- Folding tool of a pocket knife: scrapes scales off fish and pushes a hook free.
- Datum: its pivot, a 2.42 mm pin; x runs along the tool.
- It lies in a 1.52 mm gap between plates and must turn freely.
- A spring presses on its tang. It should rest on a flat 3.6 mm from the pivot, both shut and open, and be lifted 1 mm between.
- Shut, the tool dips 5 degrees from the handle's line. Open, it has swung 175 degrees and needs a shoulder 4.5 mm from the pivot, on the spine side.
- Shut, the handle's rim runs 8.3 mm below the pivot. The handle ends 82 mm from the pivot.
- Fingers must be able to pull it out.
- Fish slime and salt water.
- 300,000 a year.

Scales have to be lifted without cutting the skin, so the edge is a row of blunt crests instead of teeth. There are 16, at 3.05 mm pitch, each rounded to 0.8 mm and standing a little over 1 mm above the roots. The tip is forked, with a notch about 1.4 mm deep that holds a hook's bend while it is pushed out.

The tool reaches 75 mm from the pivot, inside the handle's 82 mm. Because it lies 5 degrees down when shut, its spine near the tip stands more than 4 mm outside the rim. Fingers catch it there, so it needs no nail nick.

The tang has two flats at 3.6 mm, the shut one turned by 5 degrees, with a 4.6 mm round butt between them.

It is a plain blank of 420 stainless, hardened against wear and ground to 1.46 mm for 0.06 mm of running play. Crests, fork and outline all come from one die. The pin hole has 2.35 mm of metal beside it, enough to pierce.

CAD program (CadQuery, mm):

```python
"""Fish scaler."""

from math import cos, radians, sin, tan
import cadquery as cq


def turned(x, y, angle):
    a = radians(angle)
    return x * cos(a) - y * sin(a), x * sin(a) + y * cos(a)


THIN = 1.52
PLAY = 0.06  # a tool is ground so much thinner than its spring
THIN_T = THIN - PLAY
PIN_HOLE = 2.5
HEAD_SHUT = -5
FLAT, BUTT_R, SHOULDER, SHORT_KICK = 3.6, 4.6, 4.5, 5.5
BUTT = [(*turned(-2.95, FLAT, -HEAD_SHUT), 0.5), (-BUTT_R / cos(radians(38)), 0, BUTT_R), (-2.95, -FLAT, 0.5), (SHOULDER, -FLAT, 0.5)]
SHORT_TANG = [(*turned(SHORT_KICK, FLAT, -HEAD_SHUT), 2), *BUTT]
SCALLOP_PITCH, SCALLOP_H, SCALLOPS, SCALER_TAPER = 3.05, 1.7, 16, 0.08
SCALER_TEETH = [
    (18.4 + k * SCALLOP_PITCH / 2, 2.1 - (0.4 + k * SCALLOP_PITCH / 2) * SCALER_TAPER - SCALLOP_H * (k % 2), 0.8 - 0.5 * (k % 2))
    for k in range(2 * SCALLOPS)
]
FORK = [(75, -6.6, 0.4), (72.7, -4.4, 0.6), (75, -2.5, 0.4)]
SCALER = [*SHORT_TANG, (SHOULDER, -6.9, 0.5), *FORK, (66.8, -1.9, 0.5), *SCALER_TEETH[::-1], (16.8, 0.6, 0.5), (15.3, 2.2, 0.8), (11, 2.5, 2)]


def rounded(before, corner, after):
    """Start, middle and end of the arc that rounds a corner (x, y, radius)."""
    p, r = cq.Vector(*corner[:2]), corner[2]
    u = (cq.Vector(*before[:2]) - p).normalized()
    v = (cq.Vector(*after[:2]) - p).normalized()
    half = u.getAngle(v) / 2
    reach = r / tan(half)
    middle = p + (u + v).normalized() * (r / sin(half) - r)
    return [(q.x, q.y) for q in (p + u * reach, middle, p + v * reach)]


def outline(corners):
    arcs = [rounded(corners[i - 1], c, corners[(i + 1) % len(corners)]) for i, c in enumerate(corners)]
    line = cq.Workplane("XY").moveTo(*arcs[0][0]).threePointArc(*arcs[0][1:])
    for start, middle, end in arcs[1:]:
        line = line.lineTo(*start).threePointArc(middle, end)
    return line.close()


result = outline(SCALER).moveTo(0, 0).circle(PIN_HOLE / 2).extrude(THIN_T)
```
